Chamber body of a microwave plasma reactor, at 5e-7 mbar. Datum: bench deck, z = 0, on the reactor's axis.

- Deck: M6 nuts at x ±128, y ±122.
- Below: Ø204 loading flange seals on z = 0 (O-ring 164.7 x 3.53); spigot Ø154.7; two M8 screws on Ø189, used at each wafer change.
- Inside: a plate, underside at z = 132, rises with that flange. Its contact fingers need Ø152 at z = 137 to 138 and must not rub lower down.
- Above: quartz jar, flange Ø200, O-ring 183.7 x 3.53, seat at z = 165; a PTFE ring Ø180/170 x 1, sunk 0.5 into the seat, holds the jar 0.5 above it; gas ring Ø164 x 13.5 under the jar; clamp with six M5 on Ø213; cavity wall Ø246/226 standing at z = 185, with a contact finger strip 6 high round its foot and three guide pins Ø6 on Ø264.
- Left, x = -150: pump block 140 wide, bore Ø100 at z = 109, four M8 at ±54, ±78.
- Rear: one gas and two water connections, M10x1; M6 for the protective earth at x = 65, z = 70; switch bracket with two M6 at x = 48, z = 157 and 183.
- Right side and cut corners, z = 160: five M8, for a pyrometer arm and lifting eyes.
- Atmosphere loads the jar with 2.8 kN. Cooling water: 4 bar.
- 12 a year.

Several vacuum seals and a water circuit meet in one body. I mill it from a 300 mm square block of 6061-T6: a casting would need a pattern for twelve a year and risks pores under the seals.

The body is 195 high. Its corners are cut back by 65, which leaves flats 170 wide for the 140 pump block. A 22 mm foot keeps most of the corners, so the deck screws stand outside the body.

The bore is Ø155 up to z = 130 and narrows to Ø152 at 135, so the fingers touch only at the end of their way. The pump port is Ø70 at z = 94. Centred on the block's bore at 109, it would reach 144 and cut into the contact land.

The water channel, 12 wide and 24 deep, opens downward. Its cover is sunk 3 mm, so the weld stays below the face. Bore, seats and seal groove are turned after that weld, which may distort them. The loading screws get holes for steel thread inserts, as aluminium threads would wear.

The model, in FreeCAD:

```python
"""Reactor base."""

import math
import FreeCAD as App
import Part
from FreeCAD import Vector

LEFT, RIGHT, FRONT, BACK, DOWN, UP = Vector(-1, 0, 0), Vector(1, 0, 0), Vector(0, -1, 0), Vector(0, 1, 0), Vector(0, 0, -1), Vector(0, 0, 1)


def grid(xs, ys, z=0):
    return [Vector(x, y, z) for x in xs for y in ys]


def corners(x, y, z=0):
    return grid((-x, x), (-y, y), z)


def polar(r, angle, z=0):
    return Vector(r * math.cos(math.radians(angle)), r * math.sin(math.radians(angle)), z)


def circle(d, count, z=0, start=0):
    return [polar(d / 2, start + 360 * k / count, z) for k in range(count)]


def level(points, z):
    return [Vector(p.x, p.y, z) for p in points]


CLEAR = {3: 3.4, 4: 4.5, 5: 5.5, 6: 6.6, 8: 9}
EDGE_BREAK = 0.3  # of cut edges that a hand meets
GLAND_DEPTH = 2.8
GLAND_WIDTH = 4.8
PORT_D = 10
PORT_HOLE = 10
LEAD_IN, GRIP_FIT = 0.5, 0.02  # the chamfer of a seat, and how much a seat is under what is pressed into it
FINGER_W = 6
FINGER_GROOVE = 1.5
DECK_Z = 1091
BEAM_OFFSET = 128
BASE_W, BASE_H, BASE_CHAMFER, BASE_FOOT, FOOT_CHAMFER = 300, 195, 65, 22, 18
BASE_SCREWS = corners(BEAM_OFFSET, 122)
CHAMBER_D, CAVITY_D, CAVITY_OUT, REGISTER = 152, 226, 246, 10
RELIEVED_D, RELIEVED_Z, LAND_Z = 155, 130, 135  # the rising plate's fingers touch the bore only on the land
JAR_SEAT, CAVITY_FLOOR = 165, 183
JAR_SEAL = 183.7
JAR_RINGS = (180, 170)
JAR_PAD = 0.5
RING_SEAT, RING_SINK = (JAR_RINGS[0] + 0.4, JAR_RINGS[1] - 0.4), 0.5  # the shallow groove that centres the PTFE ring under the jar
JAR_Z = JAR_SEAT + JAR_PAD
JAR_SCREWS = circle(213, 6, CAVITY_FLOOR)
JAR_TAP = 16
GAS_RING_D = 164
GAS_RING_H = 14
BASE_BORE = [(d / 2, z) for d, z in ((RELIEVED_D + 3, 0), (RELIEVED_D, 3), (RELIEVED_D, RELIEVED_Z), (CHAMBER_D, LAND_Z),
                                     (CHAMBER_D, JAR_SEAT - GAS_RING_H), (GAS_RING_D, JAR_SEAT - GAS_RING_H),
                                     (GAS_RING_D, JAR_SEAT - 3 * LEAD_IN), (GAS_RING_D + 2 * LEAD_IN, JAR_SEAT), (CAVITY_D, JAR_SEAT),
                                     (CAVITY_D, BASE_H - REGISTER), (CAVITY_OUT + 0.4, BASE_H - REGISTER), (CAVITY_OUT + 0.4, BASE_H - 2), (CAVITY_OUT + 1.6, BASE_H))]
GAS_INLET = Vector(0, BASE_W / 2, JAR_SEAT - GAS_RING_H / 2)
PUMP_PORT_Z, PUMP_PORT_D = 94, 70
BASE_CHANNEL = (224, 12, 24, 90)  # mean diameter, width, depth, angle of the dam
BASE_PORTS = grid((-26, 26), [BASE_W / 2], 14)
WATER_DRILLING, GAS_DRILLING, PUMP_PORT_L = (8, 42), (5, 70), 100  # diameters and depths
BLOCK_TAP, EARTH_TAP, ACCESSORY_TAP, GUIDE_PIN_D, GUIDE_PIN_HOLE = 24, 15, 16, 6, 11
BASE_EARTH = Vector(65, BASE_W / 2, 70)
CHANNEL_LID, CHANNEL_SINK, CHANNEL_LEDGE, CHANNEL_ARC = 4, 3, 1.5, 342  # the cover is sunk, so that its weld stays under the face
SEAM_FINGER_Z = BASE_H - REGISTER + 1.5
GUIDE_PINS = circle(264, 3, BASE_H - 10, 90)
ACCESSORY_Z = 160
ARM_MOUNT = Vector(BASE_W / 2, -9, ACCESSORY_Z)
ACCESSORY_HOLES = [(ARM_MOUNT, RIGHT), *[(polar((BASE_W - BASE_CHAMFER) / math.sqrt(2), angle, ACCESSORY_Z), polar(1, angle)) for angle in range(45, 360, 90)]]  # M8: one on the right for the pyrometer arm, and one in each cut corner for lifting eyes
LOCKS = circle(189, 2, 0, 25)
LOCK_INSERT = (10, 8, 12)
LOCK_INSERT_HOLE = 16
LINE_Z = 1200
BLOCK_SCREWS = [Vector(-BASE_W / 2, y, LINE_Z - DECK_Z + z) for y in (-54, 54) for z in (-78, 78)]
SWITCH_BRACKET = Vector(48, BASE_W / 2, 145)
SWITCH_BRACKET_SCREWS = [SWITCH_BRACKET + Vector(0, 0, z) for z in (12, 38)]


def drill(shape, d, starts, way, depth):
    for start in starts:
        shape = shape.cut(Part.makeCylinder(d / 2, depth, start, way))
    return shape


def prism(outline, height):
    points = [Vector(x, y, 0) for x, y in outline]
    return Part.Face(Part.makePolygon(points + points[:1])).extrude(Vector(0, 0, height))


def turned(outline):
    """An outline of (r, z), revolved about the z axis."""
    points = [Vector(r, 0, z) for r, z in outline]
    return Part.Face(Part.makePolygon(points + points[:1])).revolve(Vector(0, 0, 0), UP, 360)


def ring(outer, inner, zs):
    return turned([(inner / 2, zs[0]), (outer / 2, zs[0]), (outer / 2, zs[1]), (inner / 2, zs[1])])


def gland(bore, z):
    """The face groove of an O-ring that has the vacuum inside."""
    return ring(bore + 2 * GLAND_WIDTH, bore, (z - GLAND_DEPTH, z))


def finger_groove(d, z):
    """In a bore, for fingers that bear inward on the diameter d."""
    return Part.makeCylinder(d / 2 + FINGER_GROOVE, FINGER_W, Vector(0, 0, z))


def octagon(width, corner):
    a, b = width / 2, width / 2 - corner
    return [(b, -a), (a, -b), (a, b), (b, a), (-b, a), (-a, b), (-a, -b), (-b, -a)]


def arc_slot(d, width, dam, depth):
    start = dam + (360 - CHANNEL_ARC) / 2
    end = start + CHANNEL_ARC
    middle = (start + end) / 2
    r, w = d / 2, width / 2
    start_tip = polar(r, start) - polar(w, start + 90)
    end_tip = polar(r, end) + polar(w, end + 90)
    edges = [
        Part.Arc(polar(r + w, start), polar(r + w, middle), polar(r + w, end)).toShape(),
        Part.Arc(polar(r + w, end), end_tip, polar(r - w, end)).toShape(),
        Part.Arc(polar(r - w, end), polar(r - w, middle), polar(r - w, start)).toShape(),
        Part.Arc(polar(r - w, start), start_tip, polar(r + w, start)).toShape(),
    ]
    return Part.Face(Part.Wire(edges)).extrude(Vector(0, 0, depth))


def water_channel(shape, d, width, depth, dam):
    """A ring that a dam parts between inlet and outlet, with a ledge for the cover that is welded in."""
    shape = shape.cut(arc_slot(d, width, dam, depth))
    return shape.cut(arc_slot(d, width + 2 * CHANNEL_LEDGE, dam, CHANNEL_SINK + CHANNEL_LID))


blocks = []
for corner, high in ((FOOT_CHAMFER, BASE_FOOT), (BASE_CHAMFER, BASE_H)):
    block = prism(octagon(BASE_W, corner), high)
    top_edges = [e for e in block.Edges if e.CenterOfMass.z > high - 0.01]
    blocks.append(block.makeChamfer(EDGE_BREAK, top_edges))
piece = blocks[0].fuse(blocks[1]).removeSplitter()

piece = piece.cut(turned([(0, 0), *BASE_BORE, (0, BASE_H)]))
piece = piece.cut(ring(*RING_SEAT, (JAR_SEAT - RING_SINK, JAR_SEAT)))
piece = piece.cut(gland(JAR_SEAL, JAR_Z))
piece = piece.cut(finger_groove(CAVITY_OUT, SEAM_FINGER_Z))
piece = drill(piece, 5, level(JAR_SCREWS, JAR_SEAT), DOWN, JAR_TAP)
piece = drill(piece, PUMP_PORT_D, [Vector(-BASE_W / 2, 0, PUMP_PORT_Z)], RIGHT, PUMP_PORT_L)
piece = drill(piece, 8, BLOCK_SCREWS, RIGHT, BLOCK_TAP)
piece = water_channel(piece, *BASE_CHANNEL)
for (d, depth), mouths in ((WATER_DRILLING, BASE_PORTS), (GAS_DRILLING, [GAS_INLET])):
    piece = drill(piece, d, mouths, FRONT, depth)
piece = drill(piece, PORT_D, [*BASE_PORTS, GAS_INLET], FRONT, PORT_HOLE)
piece = drill(piece, 6, [BASE_EARTH], FRONT, EARTH_TAP)
piece = drill(piece, 6, SWITCH_BRACKET_SCREWS, FRONT, EARTH_TAP)
piece = drill(piece, CLEAR[6], BASE_SCREWS, UP, BASE_FOOT)
piece = drill(piece, LOCK_INSERT[0], LOCKS, UP, LOCK_INSERT_HOLE)
piece = drill(piece, GUIDE_PIN_D - GRIP_FIT, level(GUIDE_PINS, BASE_H), DOWN, GUIDE_PIN_HOLE)
for point, out in ACCESSORY_HOLES:
    piece = drill(piece, 8, [point], out * -1, ACCESSORY_TAP)

result = piece.removeSplitter()
Part.show(result)
```
